Inside the fork of a white robot forearm, the inner wall of the wrist's gear case is left as a bare milled face. It is in plain view, and two 4 mm air tubes run past it. Cover it.

Take the wrist's bend axis as datum. The wall is flat, 19 mm from the wrist's middle plane, and round with 51 mm radius about the axis. It ends at a milled step 11 mm below the axis. Six M3 screws clamp the gear case from this side; their heads will bear on your part, with about 2 kN each. They lie on a 45.5 mm radius, at 0, 36, 72, 108, 144 and 180° from the horizontal. Parts and screw heads must stay at least 13 mm from the middle plane, clear of the tubes.

Coolant splashes it. The yearly need is 2,000.

A flat face and six screws need no more than a flat plate. It is laser cut from 2 mm 5052 aluminium sheet, which needs no tool of its own, and painted white to match the arm.

The outline follows the wall's 51 mm radius and ends in a straight edge 10.6 mm below the axis. That stays 0.4 mm clear of the milled step, so the plate lies flat on the wall and not on the corner. The two lower corners have a 1 mm radius.

Six 3.4 mm holes match the screws and leave 3.8 mm of metal to the rim. Under a 5.7 mm button head, 2 kN presses with about 120 MPa, which this sheet bears. Paint does not: it would creep and let the screws slacken. So only the front and the edges are painted, and a 6.5 mm circle round each hole is masked. The heads are 1.65 mm high and end 15.3 mm from the middle plane, 2.3 mm outside the tubes' room.

The model, in FreeCAD:

```python
"""Gear case cover."""

import math
import FreeCAD as App
import Part
from FreeCAD import Vector

CENTRE = Vector(0, 0, 0)


def polar(r, angle, at=CENTRE):
    return at + Vector(r * math.cos(math.radians(angle)), r * math.sin(math.radians(angle)), 0)


CLEAR = {3: 3.4, 4: 4.5, 5: 5.5, 6: 6.6, 8: 9, 10: 11}
WRIST_RADIUS = 51
CASE_INSIDE = 17
CASE_COVER = 19
CASE_SILL = -11
CASE_PCD = 91
CASE_SCREWS = [polar(CASE_PCD / 2, 36 * k) for k in range(6)]

thickness = CASE_COVER - CASE_INSIDE


def pierce(plate, points, d):
    return plate.cut([Part.makeCylinder(d / 2, thickness, p) for p in points])


# Round plate with a flat at the sill, its two corners rounded
corner = 1
flat = CASE_SILL + 0.4
a = math.degrees(math.asin((flat + corner) / (WRIST_RADIUS - corner)))
right = polar(WRIST_RADIUS - corner, a)
left = polar(WRIST_RADIUS - corner, 180 - a)

rim_right = polar(WRIST_RADIUS, a)
rim_left = polar(WRIST_RADIUS, 180 - a)
flat_right = Vector(right.x, flat, 0)
flat_left = Vector(left.x, flat, 0)

plan = Part.Wire([
    Part.Arc(rim_right, polar(WRIST_RADIUS, 90), rim_left).toShape(),
    Part.Arc(rim_left, polar(corner, 225 - a / 2, left), flat_left).toShape(),
    Part.LineSegment(flat_left, flat_right).toShape(),
    Part.Arc(flat_right, polar(corner, (a - 90) / 2, right), rim_right).toShape(),
])

cover = Part.Face(plan).extrude(Vector(0, 0, thickness))
cover = pierce(cover, CASE_SCREWS, CLEAR[3])

result = cover
Part.show(result)
```
